- Keeps hosed water (IP55) out of the joint between two stacked battery units, 540 × 350 mm in plan. It closes by the upper unit's weight alone.
- All insets are from the units' outer faces.
- It hangs under the upper unit's floor flange. From 18.5 mm in, the floor rises, with a radius of 4 mm at the bend.
- It closes on the lower unit's rim, a painted steel land that is flat from 9.5 to 13.5 mm in. Seated, the land lies 4 mm below the flange.
- The lightest unit weighs only about 100 N and must also close a connector, so the seal may take half of that.
- Units arrive from above, up to 0.6 mm off centre, and can be lifted off again for exchange.
- 0 to 40 °C, no upkeep for the tower's life.
- 80,000 a year.

Only about 50 N is available over a contact line of 1.69 m. A flat foam ring, pressed only over the land's 4 mm, would need 1,690 × 4 × 0.01 = 68 N even at 10 kPa, which is more than the seal's share. A thin lip that bends needs less.

The lip slopes down and outward at about 35° and tapers to 0.7 mm at its edge. Free, it reaches 6 mm below the flange; the rim is at 4 mm, so it is bent by 2 mm. I estimate 50 N for that, to be tested. Its edge slides out to about 11.3 mm in, near the middle of the land, which leaves room for 0.6 mm of offset. Water from outside presses it shut.

A back 2 mm thick is bonded to the flange, with a heel that reaches 1 mm up into the floor's radius and places the ring. It is moulded in one closed piece, with no joint to leak. EPDM withstands water and ageing.

CAD program (build123d, mm):

```python
"""Stack seal. Hangs under the floor's flange (z = 0), with its heel in the floor's radius. Its lip, drawn free, points outward at 35 degrees from level, so that it slides
even when dry: a tier's own weight lays it on the rim below, and water from outside presses it shut"""

from math import radians, tan
from build123d import *

WIDTH, DEPTH, CORNER = 540, 350, 6
WALL_T = 1.2
PAN_T = 1
CLEAR = {2.5: 2.9, 3: 3.4, 3.5: 4, 4: 4.5, 5: 5.5, 6: 6.6, 8: 9, 10: 11}  # clearance holes
INSIDE = (WIDTH - 2 * WALL_T, DEPTH - 2 * WALL_T, CORNER - WALL_T)  # the plan within the walls
LIP_IN = 9.5
RIM_H = 24
SEAL_Z, FLOOR_Z, FLOOR_IN = 28, 44, 18.5  # undersides of the floor's flange and its raised middle
SKIRT_R = 2
DRAW_R, PUNCH_R, DIE_R = 15, 3, 4  # drawn pans: corner in plan, bottom and flange radius
FLOOR_BEAD_L = 300
FLOOR_BEAD_W = 34
FLOOR_BEAD_H = 8
FLOOR_BEAD_SLOPE, FLOOR_BEAD_R = 35, 5
SEAL_BEND, SEAL_BACK, SEAL_ROOT, SEAL_EDGE = 2, 2, 2.8, 0.7  # the seal's lip is bent so far, with about 50 N in all
SEAL_TIP, SEAL_R = 12.3, 3  # from the wall's outside; bent, the tip lies 1 further out, in the middle of the rim's land
EARTH_STUD = (-20, -136)
CONN_X, CONN_Y = 114, -135
CONN_SCREW_X = 35.5
CONTACTS = {"series": (-18.5, 0), "return": (18.5, 0), "earth": (0, 14)}
WELL_D = 15.6
SIGNAL_Y = -2.5
SIGNAL_L = 16
SIGNAL_W = 11.5
DOWN = (Align.CENTER, Align.CENTER, Align.MAX)


def roots(part, *levels):
    """The inside corners of a moulding that lie at these heights."""
    return [edge for z in levels for edge in part.edges().filter_by(Plane.XY).filter_by_position(Axis.Z, z - 0.01, z + 0.01) if edge.is_interior]


def drawn(flange, length, width, depth, t, beads=(), skirt=0):
    """A pan, open downward, with its flange (length, width, corner) on z = 0; length, width and depth are inside.
    A bead is sunk into it at each x of beads, and the flange's edge is turned down by skirt."""
    def form(skin):
        top, wider = depth + skin, 2 * (t - skin) * tan(radians(FLOOR_BEAD_SLOPE / 2))
        with BuildPart() as tool:
            if skirt:
                with BuildSketch(Plane.XY.offset(skin)):
                    RectangleRounded(flange[0] - 2 * (t - skin), flange[1] - 2 * (t - skin), flange[2] - t + skin)
                extrude(amount=-skirt - skin)
                fillet(tool.edges().group_by(Axis.Z)[-1], SKIRT_R + skin)
            else:
                with Locations((0, 0, skin)):
                    Box(flange[0] + 20, flange[1] + 20, 5 + skin, align=DOWN)
            with BuildSketch():
                RectangleRounded(length + 2 * skin, width + 2 * skin, DRAW_R + skin)
            extrude(amount=top)
            fillet(tool.edges().group_by(Axis.Z)[-1], PUNCH_R + skin)
            fillet(tool.faces().filter_by(Plane.XY).sort_by(Axis.Z)[1].inner_wires()[0].edges(), DIE_R - skin)
            if beads:
                with BuildSketch(Plane.XY.offset(top)):
                    with Locations(*[(x, 0) for x in beads]):
                        SlotOverall(FLOOR_BEAD_L + wider, FLOOR_BEAD_W + wider, rotation=90)
                extrude(amount=-FLOOR_BEAD_H, taper=90 - FLOOR_BEAD_SLOPE, mode=Mode.SUBTRACT)
                fillet(roots(tool.part, top - FLOOR_BEAD_H), FLOOR_BEAD_R + t - skin)
                fillet([edge for wire in tool.faces().sort_by(Axis.Z)[-1].inner_wires() for edge in wire.edges()], FLOOR_BEAD_R + skin)
        return tool.part

    with BuildPart() as pan:
        with BuildSketch(Plane.XY.offset(-skirt)):
            RectangleRounded(*flange)
        extrude(amount=skirt + depth + 2 * t)
        add(form(t), mode=Mode.INTERSECT)
        add(form(0), mode=Mode.SUBTRACT)
    return pan.part


def connector_window(round_d):
    """Room for the three contacts' sleeves and the signal insert."""
    with BuildSketch() as window:
        SlotCenterToCenter(2 * CONTACTS["return"][0], round_d)
        with Locations((0, CONTACTS["earth"][1] / 2)):
            SlotCenterToCenter(CONTACTS["earth"][1], round_d, rotation=90)
    return window.sketch


def plug_window(screw_d):
    """What the lower connector needs in floor and gasket."""
    with BuildSketch() as window:
        add(connector_window(WELL_D + 1))
        with Locations((0, SIGNAL_Y)):
            RectangleRounded(SIGNAL_L + 3, SIGNAL_W + 3, 0.5)
        with GridLocations(2 * CONN_SCREW_X, 0, 2, 1):
            Circle(screw_d / 2)
    return window.sketch


def floor(holes, beads=(), skirt=0):
    """Drawn floor: its flange takes the seal, its raised middle clears the handles and guard of the tier below."""
    with BuildPart() as pan:
        add(drawn(INSIDE, WIDTH - 2 * FLOOR_IN, DEPTH - 2 * FLOOR_IN, FLOOR_Z - SEAL_Z, PAN_T, beads, skirt))
        with BuildSketch(Plane.XY.offset(FLOOR_Z - SEAL_Z)):
            with Locations((CONN_X, CONN_Y)):
                add(plug_window(CLEAR[3.5]))
            for at, d in [(EARTH_STUD, 5), *holes]:
                with Locations(at):
                    Circle(d / 2)
        extrude(amount=PAN_T, mode=Mode.SUBTRACT)
    return pan.part


def inset(by):
    with BuildSketch() as outline:
        RectangleRounded(WIDTH - 2 * by, DEPTH - 2 * by, SEAL_R)
    return outline.sketch

low = RIM_H - SEAL_Z - SEAL_BEND
with BuildPart() as seal:
    extrude(Pos(0, 0, PAN_T) * inset(LIP_IN), amount=-PAN_T - SEAL_BACK)
    for sections, mode in (([(-SEAL_BACK, FLOOR_IN - SEAL_ROOT), (low + SEAL_EDGE, SEAL_TIP), (low, SEAL_TIP)], Mode.ADD),  # z, inset
                           ([(PAN_T, FLOOR_IN), (-SEAL_BACK, FLOOR_IN), (low, SEAL_TIP)], Mode.SUBTRACT)):
        loft([Pos(0, 0, z) * inset(by) for z, by in sections], ruled=True, mode=mode)
    add(floor([]), mode=Mode.SUBTRACT)

result = seal.part
```
